We need the piece that closes a guitar body's side wall under the neck. It fills a gap 50.6 mm wide, 44 mm high and 3 mm deep: the wall's two ends stand left and right, the front and back plates above and below, and a solid wooden block lies behind.

The neck's tenon passes through it into the block. The tenon is 33.8 mm wide, centred, and reaches 34 mm down from the upper edge. Where its cheeks meet the neck's shoulders, they have 4 mm root radii. The shoulders bear on this piece's outer face, and the heel laps 4 mm below the tenon.

Up to 750 N of string pull presses the shoulders on about 475 mm², for years. The strings run about 20 mm above this piece's upper edge, so their pull also tips the neck. The tenon's cheeks are glued into the block over a length of about 67 mm. Everything here is glued. Quantity: 3,000 a year.

The pull squeezes the face against the block with 750 / 475 = 1.6 MPa at most, if the tenon takes none of it. The tipping, 750 N x 37 mm = 28 Nm about the middle of the tenon's cheeks, is held by their glue in the block: on two cheeks of 67 x 34 mm it makes about 0.5 MPa of shear, which is little for wood glue. So strength in the face is no issue, as long as the cheeks are well glued. The risk is splitting: the notch leaves only 4 to 8 mm of wood on each side of it. Plywood, with its crossed plies, holds those two legs together through cutting and gluing.

The blank is sawn to 50.6 x 44 x 3 mm and the notch is milled from the upper edge. It is 34 mm wide, which gives the tenon 0.1 mm a side for glue, and 34 mm deep, so 10 mm remains below for the heel to lap on.

The notch flares toward the outer face on a 4 mm radius, to 42 mm. Without that flare the tenon's root radii would hit the edges and hold the shoulders off their seat.

CAD program (CadQuery, mm):

```python
"""End rim, upright as in the guitar: z = 0 is its lower edge, y = 0 its middle, and its outer face lies at x = 238."""

import cadquery as cq

JOINT = 238  # where the heel meets the rim
RIM_H = 44
RIM_T = 3
TENON_W = 34
TENON_R = 4
MORTISE_DEPTH = 34
MOUTH_Y = TENON_W / 2 + TENON_R
END_Y = 25.296  # half the width of the end rim, which closes the body at the neck

# Out through the rim; its mouth is rounded like the tenon's root.
mortise = (
    cq.Workplane("XY", origin=(0, 0, RIM_H))
    .moveTo(JOINT - 2 * TENON_R, 0)
    .lineTo(JOINT - 2 * TENON_R, TENON_W / 2)
    .lineTo(JOINT - TENON_R, TENON_W / 2)
    .tangentArcPoint((JOINT, MOUTH_Y), relative=False)
    .lineTo(JOINT, MOUTH_Y + 6)
    .lineTo(JOINT + 12, MOUTH_Y + 6)
    .lineTo(JOINT + 12, 0)
    .mirrorX()
    .extrude(-MORTISE_DEPTH)
)

# glued on the block's end; the neck's shoulders seat on it
rim = (
    cq.Workplane("XY", origin=(JOINT - RIM_T / 2, 0, 0))
    .box(RIM_T, 2 * END_Y, RIM_H, centered=(True, True, False))
    .cut(mortise)
)

result = rim
```
